- Takes two 1.1 mm wires from the rear face of a motor's potted winding across to a plug socket above its brake.
- Datum: the motor's axis and the resin's rear face. Everything is centred 7 mm to one side of the axis.
- Socket: 5.9 wide, 4.5 along the motor, 6 high, opening upward. Its base is 68.7 above the axis and its middle 20.5 behind the resin.
- The winding's circuit board has a 72 mm radius and lies 2 mm under the resin's surface. Resin is poured after the duct is placed, and is 16.5 mm deep.
- A moving brake plate passes below; it has a recess for the duct, 10 wide with its floor 66.7 above the axis.
- The housing's inside radius is 76.5.
- Plugging in pushes with about 20 N; the winding reaches 110 °C.
- Yearly need: 6,000.

The socket hangs 20 mm beyond the resin, so the duct is a small cantilever. A U-shaped channel, 8.4 mm wide and 4.5 mm high with 1.2 mm walls, guides the wires and is stiff for its size. The 20 N push bends it at roughly 40 MPa where it leaves the resin, well within what glass-filled PPS carries. PPS also stands the winding's heat.

The channel's underside is 67.5 mm above the axis, which leaves 0.8 mm to the brake plate's recess below and on both sides. At its far end the floor is square, to seat the socket.

The root stands on the circuit board. From it a tab steps up past the board's rim and runs 10 mm into the resin. A 3 mm hole lets resin through the tab, which locks the duct against being pulled out.

The channel is open on top, so the wires are laid in, not threaded. Its walls have 0.6 degrees of draft.

The model, in build123d:

```python
"""Lead duct. A channel with the socket at its far end; its root and the holed tab are cast into the potting.

The origin is in the resin's rear face, at the middle of the duct's underside: 67.5 above the motor's axis and 7 to one side.
y runs along the motor toward the socket, z up, away from the axis.
"""

from build123d import *

DUCT_LONG = 22.8
DUCT_WIDE = 8.4
DUCT_HIGH = 4.5
DUCT_WALL = 1.2
DUCT_ROOT, DUCT_TAB = 2, (10, 5)  # the root stands on the connection board; the tab's length, and its height over the duct's underside, which clears the board's rim
BRAKE_HEADER = (5.9, 4.5, 6, 8)

(tab, rise), inside, bend = DUCT_TAB, DUCT_WIDE - 2 * DUCT_WALL, DUCT_WALL / 2
with BuildPart() as channel:
    with BuildSketch(Plane.XY.offset(DUCT_WALL)) as floor:
        Rectangle(inside, 2 * DUCT_LONG, align=(Align.CENTER, Align.MIN))
        fillet(floor.vertices(), 2 * bend)
    extrude(amount=DUCT_HIGH, taper=-0.6)
    fillet(channel.faces().sort_by(Axis.Z)[0].edges(), bend)
with BuildPart() as duct:
    with BuildSketch():
        with Locations((0, -DUCT_ROOT / 2)):
            Rectangle(DUCT_WIDE, DUCT_ROOT / 2 + DUCT_LONG, align=(Align.CENTER, Align.MIN))
    extrude(amount=DUCT_HIGH, taper=0.6)
    add(channel.part, mode=Mode.SUBTRACT)
    with BuildSketch(Plane.XY.offset(DUCT_WALL)):  # the socket's seat is square
        with Locations((0, DUCT_LONG - BRAKE_HEADER[1] - 0.1)):
            Rectangle(inside, DUCT_LONG, align=(Align.CENTER, Align.MIN))
    extrude(amount=DUCT_HIGH, taper=-0.6, mode=Mode.SUBTRACT)
    with BuildSketch(Plane.YZ) as root:  # root and tab
        Polygon((0.06 - DUCT_ROOT, 0), (-0.2, 0), (-0.3, rise + DUCT_WALL), (-tab, rise + DUCT_WALL), (-tab, rise), (-DUCT_ROOT, rise), align=None)
        fillet(root.vertices().sort_by_distance((-DUCT_ROOT, rise))[0], bend)
        fillet(root.vertices().sort_by_distance((0, rise + DUCT_WALL))[0], bend + DUCT_WALL)
    extrude(amount=DUCT_WIDE / 2 - 0.5, both=True)
    with Locations((0, 3.5 - tab)):
        Hole(1.5)

result = duct.part
```
